- Holds the upper or lower edge of a cart's side panel in the slot of a frame rail, so that it can't rattle.
- The rail's slot is 10.2 mm wide at its mouth and 13.5 mm deep.
- The rail is 1060 mm long and ends between two posts with the same slots, whose floors are therefore 1087 mm apart. The strip may run into them.
- The panel is 2 mm thick and reaches 11 mm into the slot, on its middle line.
- It is pushed onto the panel's edge by hand, before the panel slides into the frame.
- The lower one carries up to the panel's whole weight, about 57 N, and vibration from rolling.
- 24,000 a year; indoor use.

A 2 mm panel in a 10.2 mm slot has 8 mm of play, so the strip must fill the slot and still grip the sheet. I make it a channel 10.2 mm wide and 13.5 mm deep, closed at the slot's floor, with two lips at the mouth.

The lips stand 1.5 mm apart, so each must make way for the panel by 0.25 mm. They lie square to it, so they can do that only by folding inward, by more than 1 mm at the tip. They are 1.2 mm thick and reach 3.15 mm in from the side walls, so this strains their roots by about 20%. Rigid PVC yields at 3 to 5%, and would crack or spread the channel wider than its slot. The strip must therefore be extruded in soft PVC, of about 75 Shore A. The floor is also 1.2 mm thick and leaves 1.3 mm behind the panel's edge. Small chamfers at the back corners help it into the slot.

The section is constant, so it is extruded by the metre and cut. At 1086.6 mm it runs from one post's slot floor to the other's with 0.2 mm to spare at each end, and closes the panel's corners as well.

CAD program (CadQuery, mm):

```python
"""Level panel strip."""

import cadquery as cq

EDGE, LEAD = 0.3, 0.5  # broken edges, lead-in chamfers
CART = 1150
PROFILE = 45
SLOT = 10.2
SLOT_DEEP = 13.5
RAIL = CART - 2 * PROFILE
STRIP_WALL = 1.2
STRIP_MOUTH = 1.5
LEVEL_STRIP = RAIL + 2 * SLOT_DEEP - 0.4


def strip_outline():
    """A channel that fills a slot, with two sprung lips that grip the panel; y runs into the slot."""
    side = [
        (SLOT / 2, SLOT_DEEP),
        (SLOT / 2, 0),
        (STRIP_MOUTH / 2, 0),
        (STRIP_MOUTH / 2, STRIP_WALL),
        (SLOT / 2 - STRIP_WALL, STRIP_WALL),
        (SLOT / 2 - STRIP_WALL, SLOT_DEEP - STRIP_WALL),
    ]
    return [(-x, y) for x, y in side] + side[::-1]


length = LEVEL_STRIP

strip = (
    cq.Workplane("XY")
    .polyline(strip_outline())
    .close()
    .extrude(length / 2, both=True)
    .edges("|Z and >Y")
    .chamfer(LEAD)
    # the mouth of the lips
    .edges(cq.selectors.BoxSelector((-STRIP_MOUTH, -0.1, -1), (STRIP_MOUTH, 0.1, 1)))
    .chamfer(EDGE)
)

result = strip
```
